- Last, vertical piece of a cranked arm that carries a lifting head in front of a column.
- Datum: the point where its axis meets that of the sloping piece below, which comes up from the front at 35° to the vertical and measures 70 x 40 mm outside, 70 across the arm.
- A 6 mm steel plate, 70 x 48 mm, lies in the joint on the bisecting plane.
- Top: the underside of a level steel flange, 92.6 mm above the datum. Its M10 bolts stand at ±48 mm across and ±25 mm fore and aft, and need room for their heads.
- Load: 200 N at 432 mm in front, 490 N at 582 mm and 250 N at 724 mm.
- Permanent joints; wet surroundings, painted.
- 30 a year.

The load bends this piece by 200 × 0.432 + 490 × 0.582 + 250 × 0.724 = 553 N m. I keep the outline of the sloping piece, 70 x 40 mm, so that the walls meet across the joint plate and pass their forces straight on. With a 2.5 mm wall the section modulus is 6,750 mm³ and the stress 82 MPa, so plain S235 box section is enough, and it welds easily.

It is simply sawn: square at the top for the flange, and at 17.5° below, half of the 35° turn. The cut crosses the axis 3.15 mm above the datum, which leaves room for half of the 6 mm plate. Measured on the axis, the tube is then 89.5 mm long.

Its sides stand 35 mm from the centre, so bolts at 48 mm keep 13 mm from their axes to the wall, enough for M10 heads.

The part in build123d (millimetres):

```python
"""Arm upright."""

import math
from build123d import *

ARM_W, ARM_H, ARM_WALL, ARM_R = 70, 40, 2.5, 5
ARM_Z = 186
KNEE_Y, UPRIGHT_Y, SLANT = 312, 432, 35
SLANT_L = (UPRIGHT_Y - KNEE_Y) / math.sin(math.radians(SLANT))
UPRIGHT_Z = ARM_Z + SLANT_L * math.cos(math.radians(SLANT))
TOP_MITRE = SLANT / 2
DIVISION_T = 6
FLANGE_Z = 450


def tube_cuts(length, start, end):
    """Where the two cuts cross the axis, and their angles; a mitre leaves room for half of its division plate."""
    low, high = [DIVISION_T / 2 / math.cos(math.radians(mitre)) if mitre else 0 for mitre in (start, end)]
    return low, length - high, start, end


UPRIGHT = tube_cuts(FLANGE_Z - UPRIGHT_Z, TOP_MITRE, 0)


def arm_tube(low, high, start, end):
    """Box section along z, with its ends mitred; +y is the outside of the arm's bends."""
    with BuildPart() as tube:
        with BuildSketch(Plane.XY.offset(-ARM_H)):
            RectangleRounded(ARM_W, ARM_H, ARM_R)
            RectangleRounded(ARM_W - 2 * ARM_WALL, ARM_H - 2 * ARM_WALL, ARM_R - ARM_WALL, mode=Mode.SUBTRACT)
        extrude(amount=high + 2 * ARM_H)
        split(bisect_by=Plane((0, 0, low)).rotated((-start, 0, 0)))
        split(bisect_by=Plane((0, 0, high)).rotated((end, 0, 0)), keep=Keep.BOTTOM)
    return tube.part


result = arm_tube(*UPRIGHT)
```
